Eight a year are needed of the joint between a test rover's leg and its wheel drive. The drive's round housing is 38 mm in diameter over 55 mm of length, up to a 40 mm shoulder, and has, 15 mm from that shoulder, a 0.8 mm deep seat for an M3 locating screw at right angles to the leg; it must be removable, must not be dented, and must not turn under 10 N m. The leg is a 28 x 3 mm tube, reamed to 23 mm over its last 32 mm, square to the housing, its end 27 mm above the housing's axis and a 5 mm cross pin, at right angles to the housing, 15 mm further up; the wheel's middle plane is 84 mm away along the housing, and its tread, 125 mm below the axis, takes 113 N upward, 80 N fore and aft and 70 N sideways.

The housing has to come out and the leg does not, so one end is a split eye and the other a spigot for bonding and pinning. Both are milled from one piece of 6061.

The eye is 30 mm long with a 4 mm wall, a 1.6 mm slit and two lugs for an M5 screw. At 2 N m the screw pulls about 2 kN, and with a friction of 0.15 that holds 2 x 0.15 x 2,000 N x 19 mm = 11 N m, before the gain from the lugs' leverage. Tightening harder risks a dent under the slit. An M3 thread opposite the lugs takes the locating screw.

The spigot is 22.8 mm in diameter and 30 mm long. The wheel's loads bend its root with about 24 N m, or 20 MPa.

The part in FreeCAD (millimetres):

```python
"""Drive clamp. The eye lies about z; the leg stands along x."""

import math

import FreeCAD as App
import Part
from FreeCAD import Vector

X, Y, Z = Vector(1, 0, 0), Vector(0, 1, 0), Vector(0, 0, 1)
SIDES = (1, -1)  # the two ends of the eye
CLEAR = {2: 2.4, 2.5: 2.7, 3: 3.4, 4: 4.5, 5: 5.5, 6: 6.6}
LEAD = 0.5  # lead-in chamfer
DOWEL_PRESS = 0.02  # undersize of a reamed hole that grips an m6 pin
HOUSING_D = 38
TUBE_D = 28
TUBE_WALL = 3
TUBE_BORE = TUBE_D - 2 * TUBE_WALL
SPIGOT_SEAT = TUBE_BORE + 1
SPIGOT_D = SPIGOT_SEAT - 0.2
CLAMP_W, CLAMP_R, CLAMP_TOP, CLAMP_LUG, CLAMP_LUG_H, CLAMP_SCREW, CLAMP_SLIT = 30, 23, 27, 35, 12, 28.5, 1.6
SPIGOT_L, LEG_PIN, LEG_PIN_AT = 30, 5, 15
LEG_PIN_SEAT = LEG_PIN - DOWEL_PRESS


def slab(x0, x1, y0, y1, z0, z1):
    return Part.makeBox(x1 - x0, y1 - y0, z1 - z0, Vector(x0, y0, z0))


def drill(body, points, out, d, depth):
    """Holes that open toward out."""
    return body.cut([Part.makeCylinder(d / 2, depth, Vector(*p), out * -1) for p in points])


def lead_in(body, points, out, d):
    return body.cut([Part.makeCone(d / 2 + LEAD, d / 2, LEAD, Vector(*p), out * -1) for p in points])


def upright_edges(body):
    return [e for e in body.Edges if isinstance(e.Curve, Part.Line) and abs(e.Length - CLAMP_W) < 0.01
            and abs(e.CenterOfMass.z) < 0.01]


low, high = -CLAMP_W / 2, CLAMP_W / 2
part = Part.makeCylinder(CLAMP_R, CLAMP_W, Vector(0, 0, low))
part = part.fuse([
    slab(0, CLAMP_TOP, -TUBE_D / 2, TUBE_D / 2, low, high),
    slab(-CLAMP_LUG_H, CLAMP_LUG_H, -CLAMP_LUG, 0, low, high),
]).removeSplitter()
part = part.makeFillet(5.5, [e for e in upright_edges(part)
                             if abs(math.hypot(e.CenterOfMass.x, e.CenterOfMass.y) - CLAMP_R) < 0.01])
part = part.makeFillet(2, [e for e in upright_edges(part) if abs(e.CenterOfMass.y + CLAMP_LUG) < 0.01])
part = part.cut(Part.makeCylinder(HOUSING_D / 2 + 0.02, CLAMP_W, Vector(0, 0, low)))

spigot = Part.makeCylinder(SPIGOT_D / 2, SPIGOT_L, Vector(CLAMP_TOP, 0, 0), X)
spigot = spigot.makeChamfer(LEAD, [e for e in spigot.Edges if e.BoundBox.XMin > CLAMP_TOP + SPIGOT_L - 0.1])
part = part.fuse(spigot).removeSplitter()

for s in SIDES:
    part = lead_in(part, [(0, 0, s * CLAMP_W / 2)], Z * s, HOUSING_D + 0.04)
part = part.cut(slab(-CLAMP_SLIT / 2, CLAMP_SLIT / 2, -CLAMP_LUG, 0, -CLAMP_W, CLAMP_W))
part = drill(part, [(-CLAMP_LUG_H, -CLAMP_SCREW, 0)], X * -1, CLEAR[5], CLAMP_LUG_H)
part = drill(part, [(CLAMP_LUG_H, -CLAMP_SCREW, 0)], X, 5, CLAMP_LUG_H)
part = drill(part, [(0, CLAMP_R, 0)], Y, 3, 6)
part = drill(part, [(CLAMP_TOP + LEG_PIN_AT, TUBE_D / 2, 0)], Y, LEG_PIN_SEAT, TUBE_D)

result = part.removeSplitter()
Part.show(result)
```
